A load measuring pin under a robot's boom cylinder reads correctly only if it keeps its angle. This part stops it from turning and from sliding out.

- The pin is 20 mm in diameter and level. Just outside its supporting lug it has a flat-bottomed groove, 4.96 mm wide, whose floor is 7 mm below the pin axis.
- The lug's face has two M6 threads, 17 mm below the axis and 16 mm to each side.
- Steel ribs stand 32 mm to each side of the axis, and a floor plate lies 49 mm below it.
- Friction in the cylinder's eye tries to turn the pin with up to 40 Nm.
- It must come off with a hex key when the cylinder is changed.
- Needed: 24 a year.

The groove does most of the work: a flat plate with one straight edge in it locks the pin both ways. The groove's floor stops turning and its sides stop sliding.

I cut the plate from 4.76 mm S355, which leaves 0.2 mm of play along the pin. It is 48 × 18 mm, with 8 mm left to the rib at each end. The upper edge sits 7.1 mm below the pin axis, only 0.1 mm off the groove's floor. The plate can also shift 0.3 mm on its screws, so the pin can rock some 3° each way. It measures upright force and the cylinder leans up to 20°, so its reading can be out by about 2%: cos 23°/cos 20° = 0.98.

The edge meets the pin over a 14 mm chord. To turn, the pin has to push with one end of that chord, 7 mm off centre: 40 Nm/7 mm = 5.7 kN. The nearer M6 screw takes about 4.1 kN of it, or some 205 MPa in shear, which a class 8.8 screw carries. Two 6.6 mm holes and zinc plating finish the part.

CAD program (build123d, mm):

```python
"""Keeper plate. Its edge lies in a groove of the load pin, which can then neither turn nor walk.

The origin lies on the pin's axis, and y points down.
"""

from types import SimpleNamespace as Sizes
from build123d import *

MEDIUM = 4.76
CLEAR = {3: 3.4, 4: 4.5, 5: 5.5, 6: 6.6, 8: 9, 10: 11, 12: 13.5}
LOAD_PIN = Sizes(tip=11, end=82, socket=74, groove=3)  # only groove, its depth in the pin, is used here
KEEPER = (48, 18)
KEEPER_SCREWS = [(-16, 17), (16, 17)]
EYE_PIN = 20


def holes(points, d, plane=Plane.XY, reach=40):
    """Through holes on both sides of a plane."""
    with Locations(*[plane.location * Pos(*p) for p in points]):
        Cylinder(d / 2, 2 * reach, mode=Mode.SUBTRACT)


with BuildPart() as keeper:
    with BuildSketch():
        with Locations((0, EYE_PIN / 2 - LOAD_PIN.groove + 0.1 + KEEPER[1] / 2)):
            RectangleRounded(*KEEPER, 3)
    extrude(amount=MEDIUM)
    holes(KEEPER_SCREWS, CLEAR[6])

result = keeper.part
```
